Design the piston of a double-acting air cylinder with a 32 mm bore and air up to 1 MPa. Positions are from its rear face.
- It moves 30 mm, +1/0, between two elastic stops whose faces are 45 mm apart. They touch it between 18 and 24 mm diameter.
- With the piston at its rear stop, air arrives through a 3 mm hole in the bore wall, centred on the piston's rear face.
- The rod meets the front face with a 16 mm shoulder. Behind this it has a pilot 11.96 mm across and 4.4 mm long, with an O-ring, then 8.4 mm of M8 x 1 thread and a 1.5 mm relief between them.
- At the front stop the rod pulls with up to 2.2 kN.
- It carries a bought seal (32 x 26 x 2.1 mm), a split magnet (31.5 x 20 x 4 mm) and a split guide ring (32 x 29 x 3 mm).
- 3,000 a year.

The stops fix the length: 45 mm less a mid-tolerance stroke of 30.5 mm leaves 14.5 mm. Everything is round, so the piston is turned from 6061-T6 in one chucking, which keeps the thread, pilot and grooves concentric. Aluminium also leaves the magnet's field free to reach switches outside the bore.

The body is 31.6 mm across, 0.2 mm clear of the bore all round, so that only the guide ring and seal touch. From the rear come the seal groove, 2.4 mm wide with a 26 mm root, then the magnet groove, 4.1 mm wide with a 20 mm root. The guide ring's 3.1 mm step follows directly, without a land between. That saves length, and the magnet and guide ring simply lie against each other.

The first millimetre at the rear is reduced to 28 mm. Without it the piston's edge would cover half of the air hole.

Inside, M8 x 1 runs for 9.9 mm, then a 12 mm pilot bore 4.6 mm deep with a 0.5 mm lead-in for the O-ring.

The model, in CadQuery:

```python
"""Piston."""

import cadquery as cq

BORE = 32
EDGE = 0.2  # broken edge
LEAD = 0.5  # lead-in for seals and spigots
CROWN_GROOVE_W = 2.4
PISTON_L = 14.5
PISTON_D = 31.6
AIR_STEP_D = 28  # lets the port's air reach the piston's face
PISTON_STEP = 1
PISTON_SEAL_GROOVE = (26, 2.2, CROWN_GROOVE_W)
MAGNET_GROOVE = (20, 5.7, 4.1)
WEAR_GROOVE = (29, MAGNET_GROOVE[1] + MAGNET_GROOVE[2], 3.1)  # the wear ring lies against the magnet
PILOT_D, PILOT_L = 12, 4.6
PISTON_THREAD = 8


def step(d, z0, z1, rear=0.0, front=0.0):
    """One diameter of a contour from z0 to z1, chamfered at either end; a bore's chamfers are negative."""
    start = [(d - 2 * rear, z0), (d, z0 + abs(rear))] if rear else [(d, z0)]
    end = [(d, z1 - abs(front)), (d - 2 * front, z1)] if front else [(d, z1)]
    return start + end


PISTON_OUTSIDE = step(AIR_STEP_D, 0, PISTON_STEP, rear=EDGE) + step(PISTON_D, PISTON_STEP, PISTON_L, EDGE, LEAD)
PISTON_INSIDE = step(PISTON_THREAD, 0, PISTON_L - PILOT_L, rear=-EDGE) + step(PILOT_D, PISTON_L - PILOT_L, PISTON_L, front=-LEAD)


def section(points):
    """A closed half section through (diameter, z) points."""
    return cq.Workplane("XZ").polyline([(d / 2, z) for d, z in points]).close()


def contour(points):
    """The half section between a turned contour and the axis."""
    return section([(0, points[0][1]), *points, (0, points[-1][1])])


def groove(root, z, width, open_to):
    """The half section of a groove, from its root to the diameter that it opens to."""
    return section([(root, z), (open_to, z), (open_to, z + width), (root, z + width)])


piston = contour(PISTON_OUTSIDE).revolve(360, (0, 0, 0), (0, 1, 0))
piston = piston.cut(contour(PISTON_INSIDE).revolve(360, (0, 0, 0), (0, 1, 0)))
for outer in (PISTON_SEAL_GROOVE, MAGNET_GROOVE, WEAR_GROOVE):
    piston = piston.cut(groove(*outer, BORE).revolve(360, (0, 0, 0), (0, 1, 0)))

result = piston
```
